This is a micro servo's output: a wheel inside the case and a horn spline outside, in one load path for 0.2 N m at stall and 50 N pushed or pulled along the axis. Heights from the wheel's underside, in mm: a hardened pinion (9 teeth, module 0.3, 20°, shift +0.35, tip 3.5), 5.7 off the axis, has teeth up to 3.06; a sensor shaft, 1.3 round with flats 1.05 apart, enters from below to 2.65 and must turn without play; a 4.0 bore bush from 4.21 to 5.31 takes the pull, a gear hub at −0.04 the push; the case ends at 6.01. A steel stop pin, 1.2×3, stands 2.9 off the axis with its top at 4.07, on a line parallel to the flats, and takes 69 N; horns need 15 teeth on 3.9, 90° grooves, 2 mm long, tip at 9.21, with an M2 screw. Yearly need: 200,000.

Four jobs lie on one axis, so I turn the part from brass bar in one piece and hob the wheel. Brass C360 also broaches well, which both the spline and the sensor's socket need.

The pinion and centre distance call for 29 teeth with a shift of −0.35. They are 3 mm wide because they carry 0.2 N m / 4.35 mm = 46 N. Above the wheel a 4.5 mm collar stops 0.04 mm short of the bush and takes the pull. The journal is 3.96 mm.

Between journal and spline a 3.4 mm neck lets the spline broach run out. With the M2 thread inside, stall twists it with about 29 MPa.

The socket is 1.0 mm wide for flats of 1.05 mm, a press fit that leaves no play. A 1.15 mm pilot hole through its middle leaves four narrow lands to do the gripping. The stop pin's hole is 1.25 mm wide and 1.93 mm deep, with room for retaining compound.

CAD program (CadQuery, mm):

```python
"""Output gear."""

import math
import cadquery as cq

DECK = 14.6
TURRET_CEILING = 22.2
THRUST_H = 0.1
PRESSURE_ANGLE = 20
FINE = dict(module=0.2, dedendum=1.35, backlash=0.02)  # backlash is each gear's share
COARSE = dict(module=0.3, dedendum=1.25, backlash=0.012)
FIRST_WHEEL = dict(FINE, teeth=45, shift=-0.6, tip=9.2, width=0.6)
SECOND_WHEEL = dict(FINE, teeth=47, shift=-0.6, tip=9.64, width=0.6)
THIRD_WHEEL = dict(FINE, teeth=46, shift=-0.55, tip=9.42, width=1.0)
OUTPUT_WHEEL = dict(COARSE, teeth=29, shift=-0.35, tip=9.0, width=3.0)
END_PLAY = 0.04
GAP = 0.35
PRESS = 0.05
BREAK = 0.1
FIRST_Z = DECK + THRUST_H + END_PLAY
SECOND_Z = FIRST_Z + FIRST_WHEEL["width"] + GAP
THIRD_Z = SECOND_Z + SECOND_WHEEL["width"] + GAP
OUTPUT_Z = THIRD_Z + THIRD_WHEEL["width"] + GAP
WHEEL_TOP = OUTPUT_Z + OUTPUT_WHEEL["width"]
BUSH_BORE = 4.0
BUSH_PLAY = 0.04  # on the journal, before pressing closes the bore a little
BUSH_Z = TURRET_CEILING
SPLINE_TEETH, SPLINE_D, SPLINE_L, SPLINE_TOP, SPLINE_CHAMFER = 15, 3.9, 2.0, 27.2, 0.3
SPLINE_ROOT_D, SPLINE_ROOT_W, SPLINE_ANGLE = 3.4, 0.2, 90
NECK_D, NECK_L, JOURNAL_D = SPLINE_ROOT_D, 1.1, BUSH_BORE - BUSH_PLAY
HORN_SCREW_D, HORN_PITCH, HORN_MOUTH_D = 2.0, 0.4, 2.2
HORN_THREAD_L, HORN_DRILL_L = 4.0, 5.0
COLLAR_D, COLLAR_H = 4.5, BUSH_Z - END_PLAY - WHEEL_TOP  # takes a pull on the horn, against the bush
STOP_PIN_L = 3
STOP_PIN_R = 2.9
STOP_PIN_Z = TURRET_CEILING - END_PLAY - BREAK - STOP_PIN_L
STOP_HOLE_D = 1.25  # room for retaining compound; the turret keeps the pin in as well
OUTPUT_H = SPLINE_TOP - OUTPUT_Z
DRILL_ANGLE = 118
POT_SHAFT_D = 1.3
POT_FLATS = 1.05
SOCKET_L, SOCKET_W, SOCKET_PILOT_D = POT_SHAFT_D, POT_FLATS - PRESS, 1.15  # the width is held to +-0.02


def slope(degrees):
    return math.tan(math.radians(degrees))


def turned(*points):
    """A solid of revolution about z through (diameter, z) points."""
    profile = [(d / 2, z) for d, z in points]
    return cq.Workplane("XZ").polyline(profile).close().revolve(360, (0, 0, 0), (0, 1, 0))


def ring(tool, count, start_angle=0):
    """Copies of a solid turned about z."""
    solid = tool.val()
    return cq.Workplane("XY").polarArray(0, start_angle, 360, count).eachpoint(lambda loc: solid.moved(loc))


def root_diameter(gear):
    return gear["module"] * (gear["teeth"] + 2 * (gear["shift"] - gear["dedendum"]))


def tooth_gaps(gear):
    """All the gaps of an involute gear, one of them on -x. Their bottoms are rounded."""
    teeth, module, angle = gear["teeth"], gear["module"], math.radians(PRESSURE_ANGLE)
    root, base, outer = root_diameter(gear) / 2, module * teeth / 2 * math.cos(angle), gear["tip"] / 2 + 0.01
    half_tooth = (math.pi / 2 + 2 * gear["shift"] * math.tan(angle) - gear["backlash"] / module) / teeth

    def flank(radius, side):
        roll = math.acos(min(base / radius, 1))
        turn = math.pi / teeth - half_tooth - (math.tan(angle) - angle) + (math.tan(roll) - roll)
        return radius * math.cos(turn), side * radius * math.sin(turn)

    foot = root + 0.15 * module
    radii = [base + (outer - base) * (k / 4) ** 1.5 for k in range(5)]
    gap = (
        cq.Workplane("XY")
        .moveTo(*flank(foot, -1))
        .lineTo(*flank(base, -1))
        .spline([flank(r, -1) for r in radii[1:]], includeCurrent=True)
        .threePointArc((outer, 0), flank(outer, 1))
        .spline([flank(r, 1) for r in radii[-2::-1]], includeCurrent=True)
        .lineTo(*flank(foot, 1))
        .threePointArc((root, 0), flank(foot, -1))
        .close()
        .extrude(gear["width"])
    )
    return ring(gap, teeth, start_angle=180)


def spline_groove():
    """The corners of the spline's groove on +x; it runs out just beyond the crests."""
    root, depth = SPLINE_ROOT_D / 2, (SPLINE_D - SPLINE_ROOT_D) / 2
    mouth = SPLINE_ROOT_W / 2 + depth * slope(SPLINE_ANGLE / 2)
    return [(root + depth, mouth), (root, SPLINE_ROOT_W / 2), (root, -SPLINE_ROOT_W / 2), (root + depth, -mouth)]


tip, width = OUTPUT_WHEEL["tip"], OUTPUT_WHEEL["width"]
spline_z = OUTPUT_H - SPLINE_L
neck_z = spline_z - NECK_L
tap_drill = HORN_SCREW_D - HORN_PITCH
gear = turned(
    (0, 0), (tip, 0), (tip, width), (COLLAR_D, width), (COLLAR_D, width + COLLAR_H), (JOURNAL_D, width + COLLAR_H),
    (JOURNAL_D, neck_z), (NECK_D, neck_z), (NECK_D, spline_z), (SPLINE_D, spline_z),
    (SPLINE_D, OUTPUT_H - SPLINE_CHAMFER), (SPLINE_D - 2 * SPLINE_CHAMFER, OUTPUT_H), (0, OUTPUT_H),
)
gear = gear.cut(tooth_gaps(OUTPUT_WHEEL))
groove = cq.Workplane("XY", origin=(0, 0, spline_z)).polyline(spline_groove()).close().extrude(SPLINE_L)
gear = gear.cut(ring(groove, SPLINE_TEETH))

# Thread for the horn screw
thread_z, drill_z = OUTPUT_H - HORN_THREAD_L, OUTPUT_H - HORN_DRILL_L
gear = gear.cut(turned(
    (0, OUTPUT_H), (HORN_MOUTH_D, OUTPUT_H), (HORN_SCREW_D, OUTPUT_H - (HORN_MOUTH_D - HORN_SCREW_D) / 2), (HORN_SCREW_D, thread_z),
    (tap_drill, thread_z), (tap_drill, drill_z), (0, drill_z - tap_drill / 2 / slope(DRILL_ANGLE / 2)),
))
gear = gear.cut(cq.Workplane("XY").circle(SOCKET_PILOT_D / 2).extrude(OUTPUT_H))
gear = gear.cut(cq.Workplane("XY").rect(SOCKET_L, SOCKET_W).extrude(OUTPUT_H))

stop_z = STOP_PIN_Z - OUTPUT_Z
stop_hole = turned(
    (0, stop_z - STOP_HOLE_D / 2 / slope(DRILL_ANGLE / 2)), (STOP_HOLE_D, stop_z),
    (STOP_HOLE_D, stop_z + STOP_PIN_L), (0, stop_z + STOP_PIN_L),
)
gear = gear.cut(stop_hole.translate((-STOP_PIN_R, 0, 0)))

result = gear
```
